Where the output shaft leaves a tool changer's gearbox, it needs a plain guide that also closes in the rod seal. Positions count outward from a shoulder inside the aluminium nose that holds the guide.

- Nose: 50 mm bore from the shoulder out to a lip at 48 mm. The rod seal, 6 mm wide, sits against that lip and must stay there when the shaft drags it either way.
- Shaft: 39.98 mm, hardened and ground. Every 2 s it can slide 60 mm out and back and turn through 180°.
- Play on the diameter: about 0.02 mm once fitted.
- Load: about 200 N across the shaft, nearly all of it sideways.
- Inward of the shoulder, the nose is bored to 80 mm, and a turning sleeve begins after 6 mm.
- The inner end stands in oil, which is filled to about 150 mm above the shaft's axis. What the shaft carries toward the seal has to find its way back.

Demand is 150 a year.

A hardened shaft that both slides and turns suits a plain bronze bearing, so this is CuSn12, turned from cast tube. Inside and outside are cut in one chucking, which keeps them concentric. At 200 N the pressure is only about 0.12 MPa (200 N / (40 × 42.5 mm²)).

The outside is 50.06 mm for a press fit in the 50 mm bore. Pressing closes the bore, so it is honed to 40.025 mm beforehand, to end at about 40 mm.

Between shoulder and lip are 48 mm, and the seal takes 6. A body of 41.5 mm leaves 0.5 mm free, so the seal is held but not squeezed. A 58 mm rim, 3 mm thick, stops the bush at that depth and leaves 3 mm to the turning sleeve.

One groove, 3 mm wide and 1 mm deep, runs the full length. Set at the top, away from the sideways load, it feeds the bore and lets oil run back.

The model, in OpenSCAD:

```openscad
// Bush.

$fn = 180;
eps = 0.01;

ROD_SEAL = [40, 50, 6];
SHAFT_D = 40;
BUSH_L = 41.5;
BUSH_RIM_D = 58;
BUSH_RIM = 3;
BUSH_D = ROD_SEAL[1] + 0.06;
BUSH_BORE = SHAFT_D + 0.025;  // honed; the bore closes to 40 as the bush is pressed in, which leaves 0.02 of play
OIL_GROOVE_W = 3;  // along the bush's unloaded top: it feeds the bore, and lets the oil that the shaft drags to the seal run back
OIL_GROOVE_TO = 21;
BUSH_OUT = [
    [BUSH_RIM_D, -BUSH_RIM],
    [BUSH_RIM_D, 0],
    [BUSH_D, 0],
    [BUSH_D, BUSH_L - 1.5],
    [ROD_SEAL[1] - 1, BUSH_L]
];

// Half section of a turned piece from [diameter, z] points, up the outside and down the inside.
module section(outside, inside) {
    polygon([for (p = concat(outside, inside)) [p[0] / 2, p[1]]]);
}

// Points of a bore with chamfered ends, from z1 down to z0.
function bore(d, z0, z1, edge = 1) = [
    [d + 2 * edge, z1],
    [d, z1 - edge],
    [d, z0 + edge],
    [d + 2 * edge, z0]
];

module bush() {
    difference() {
        rotate_extrude()
            section(BUSH_OUT, bore(BUSH_BORE, -BUSH_RIM, BUSH_L));
        translate([0, -OIL_GROOVE_W / 2, -BUSH_RIM - eps])
            cube([OIL_GROOVE_TO, OIL_GROOVE_W, BUSH_RIM + BUSH_L + 2 * eps]);
    }
}

bush();
```
